- The soft body of a seat on which patients of up to 160 kg sit, strapped down, while they push hard with one leg.
- It lies on a rigid board and under a stretched cover 1 mm thick.
- Datum: the board's rear edge. The board is 537 mm long. It is 447 mm wide at the rear and 577 mm from 320 mm forward. A slot 33 mm wide runs 170 mm in from the front edge, for a strap between the thighs. The board's corners have a radius of 39 mm at the rear and where the wide part begins, 44 mm at the front's outer ends, 29 mm at the slot's mouth and 13 mm in all inside corners.
- The finished seat may stand at most 60 mm above the board.
- Load: 1,600 N on about 0.12 m², with more under the thighs' front edge.
- The cover must lie without folds and leave no hard edge behind the knee.
- 150 a year.

The patient needs padding that is firm enough not to let the pelvis wander: 1,600 N on 0.12 m² is 13 kPa. A foam body 49 mm thick spreads that and keeps the covered seat 50 mm above the board, but only if the foam is firm: ordinary seat foam, which gives by 40% at 3 to 5 kPa, would be squeezed almost flat. So the order calls for moulded polyurethane foam of at least 15 kPa at 40% compression. Under this load it sinks by less than 40% of its 49 mm, which is 20 mm.

It is moulded. Cutting it from slab would leave the slot, the wide front and a rounded rim to be shaped by hand on every seat; a simple mould repeats them, and 150 a year is enough to pay for one.

The outline follows the board to within a tenth of a millimetre, so the cover runs from foam to board without a step. The sides lean in by 1.5°, which lets the foam leave the mould. The whole top rim, along the slot too, has a 21 mm radius: it takes the edge away from behind the knee and lets the cover stretch round without folds. The underside is flat and is glued to the board.

CAD program (build123d, mm):

```python
"""Seat foam: moulded polyurethane, at least 15 kPa at 40% compression. x points forward from 68.65 mm ahead of the board's rear edge; z = 0 is the board's underside, 12 mm below the foam."""

from math import radians, tan
from build123d import *

SEAT_X, SEAT_HALF, WING_X, WING_HALF, SEAT_SLOT, SEAT_H, BOARD = (-70, 470), 225, 250, 290, (300, 30), 62, 12
BACK_S, BACK_CUSHION_HALF, BACK_H, HEAD_S, HEAD_HALF, HEAD_H = (112, 755), 235, 72, (757, 958), (214, 174), 70
UP = (0, 0, 1)


def outline(points, r=0):
    """A face through corner points; a third number, or r, rounds the corner."""
    with BuildSketch() as shape:
        corners = [p[:2] for p in points]
        turning = sum(a[0] * b[1] - a[1] * b[0] for a, b in zip(corners, corners[1:] + corners[:1]))
        Polygon(*(corners if turning > 0 else corners[::-1]), align=None)
        for p in points:
            if radius := (p[2] if len(p) > 2 else r):
                fillet(shape.vertices().sort_by_distance((*p[:2], 0))[0], radius)
    return shape.sketch


def mirrored(points):
    """Corner points on the +y side, and their mirror images."""
    return points + [(p[0], -p[1], *p[2:]) for p in points[::-1]]


SEAT_OUTLINE = [(SEAT_X[0], SEAT_HALF, 40), (WING_X, SEAT_HALF, -12), (WING_X, WING_HALF, 40), (SEAT_X[1], WING_HALF, 45), (SEAT_X[1], SEAT_SLOT[1] / 2, 30), (SEAT_SLOT[0], SEAT_SLOT[1] / 2, -12)]
BACK_OUTLINE = [(BACK_S[0], BACK_CUSHION_HALF, 40), (BACK_S[1], BACK_CUSHION_HALF - 8, 50)]
HEAD_OUTLINE = [(HEAD_S[0], HEAD_HALF[0], 36), (HEAD_S[1], HEAD_HALF[1], 45)]
CUSHIONS = {"seat": (SEAT_OUTLINE, SEAT_H, 22), "back": (BACK_OUTLINE, BACK_H, 30), "head": (HEAD_OUTLINE, HEAD_H, 32)}  # outline, height, edge radius
VINYL, CUSHION_DRAFT = 1, 1.5


def cushion_outline(which, inset):
    with BuildSketch() as shape:
        add(outline(mirrored([(x, y, abs(r)) for x, y, r in CUSHIONS[which][0]])))
        if inset:
            offset(amount=-inset)
    return shape.sketch


which = "seat"
inset = VINYL
z0 = BOARD

_, height, edge = CUSHIONS[which]
with BuildPart() as body:
    extrude(Pos(0, 0, z0) * cushion_outline(which, inset + z0 * tan(radians(CUSHION_DRAFT))), height - inset - z0, dir=UP)
    sides = [f for f in body.faces() if abs(f.normal_at().Z) < 0.01]
    draft(sides, Plane.XY.offset(z0), CUSHION_DRAFT)
    fillet(body.faces().sort_by(Axis.Z)[-1].edges(), edge - inset)

result = body.part
```
